Under a titrator's cup, two magnets drag a stir bar round through this part, which closes the stirrer's housing. Heights are from the housing's rim, 112 mm outside with a 2.5 mm wall.

- It stands on that rim and rises through a 112.8 mm opening in the instrument's cover.
- The magnets and their carrier sweep a 14.3 mm radius and reach 14.5 mm up. The bar should be as near to them as possible.
- In use the cup, 40 mm across its foot, hangs at 19.5 mm. For changing, it stands on this part and slides off over the edge, which may lift it 1.5 mm at most. Full, it weighs 2 N.
- Two 3.5 mm thread-forming screws, 38 mm before and behind the axis, come up through a steel plate whose top is at 3 mm, and end at 11.5 mm. The plate has to be clamped too.
- Spilt sample must not get in from above.
- 1,500 a year, tooling over five years.

Spills and magnets both ask for an unbroken, non-magnetic top, so this is a shallow cap moulded in ABS, with its fastening underneath. Five years' need of 7,500 carries the mould.

The top is 2.5 mm thick and lies at 18 mm. Its underside is 1 mm above the magnets, and the hanging cup is 1.5 mm above it, so little is added between magnets and bar. The side wall is 2.5 mm as well. It matches the housing's rim and cools evenly with the top.

A rim stands 1 mm above the dish. It keeps back a small spill, 86.6 cm² x 1 mm or about 8.7 mL, and still lets the cup slide over within the allowed 1.5 mm.

Two blind bosses hang from the top to 3 mm, where they press on the steel plate. Each takes 8.5 mm of screw in a 2.9 mm core, and no hole comes through the top. A 6 mm ring mark is sunk 0.5 mm into the dish.

The model, in OpenSCAD:

```openscad
// Platform.

$fn = 180;

SHEET = 2;
STIRRER_R = 56;
STIRRER_SEAM = 149;
DISH_Z = 167;
THIN = 2.5;
STIRRER_TOWERS = [[0, -38], [0, 38]];
STIR_PLATE_Z = 150;

r = STIRRER_R;
top = DISH_Z - STIRRER_SEAM;
eps = 0.01;

function unit(v) = v / norm(v);

// The arc that rounds corner p between its neighbours a and b.
function rounded(a, p, b, radius, steps = 12) =
    let (
        u = unit(a - p),
        v = unit(b - p),
        half = acos(u * v) / 2,
        centre = p + unit(u + v) * radius / sin(half),
        from = p + u * radius / tan(half) - centre,
        to = p + v * radius / tan(half) - centre,
        start = atan2(from[1], from[0]),
        sweep = atan2(cross(from, to), from * to)
    )
    [for (i = [0 : steps])
        let (angle = start + sweep * i / steps)
        centre + radius * [cos(angle), sin(angle)]];

function xy(p) = [p[0], p[1]];

// A body of revolution from [r, z] points; a third number rounds that corner.
module turned(profile) {
    n = len(profile);
    rotate_extrude()
        polygon([
            for (i = [0 : n - 1])
                let (p = profile[i])
                each len(p) == 3
                    ? rounded(xy(profile[(i + n - 1) % n]), xy(p), xy(profile[(i + 1) % n]), p[2])
                    : [p]
        ]);
}

// Radius r at z0, narrowing toward z1 by the draft.
module cone(r, z0, z1, draft = 0) {
    translate([0, 0, z0])
        cylinder(h = z1 - z0, r1 = r, r2 = r - (z1 - z0) * tan(draft));
}

// A boss from its root z0 down to z1, cored for a thread-forming screw.
module boss(z0, z1, screw) {
    difference() {
        cone(screw + 0.2, z1, z0 + eps, -0.6);
        cone(0.4 * screw + 0.03, z1 - eps, z0, 0.5);
    }
}

module tube(d, wall, length) {
    turned([[d / 2 - wall, 0], [d / 2, 0], [d / 2, length], [d / 2 - wall, length]]);
}

module platform() {
    difference() {
        union() {
            turned([
                [r - THIN, 0],
                [r, 0, 0.5],
                [r - 0.2, top + 1, 0.8],
                [r - 2, top + 1],
                [r - 3.5, top],
                [0, top],
                [0, top - THIN],
                [r - THIN - 0.2, top - THIN, 1]
            ]);
            for (p = STIRRER_TOWERS)
                translate(p)
                    boss(top - THIN, STIR_PLATE_Z + SHEET - STIRRER_SEAM, 3.5);
        }
        // the small ring mark at the front
        translate([-19, -40, top - 0.5])
            tube(6, 1.2, 1);
    }
}

platform();
```
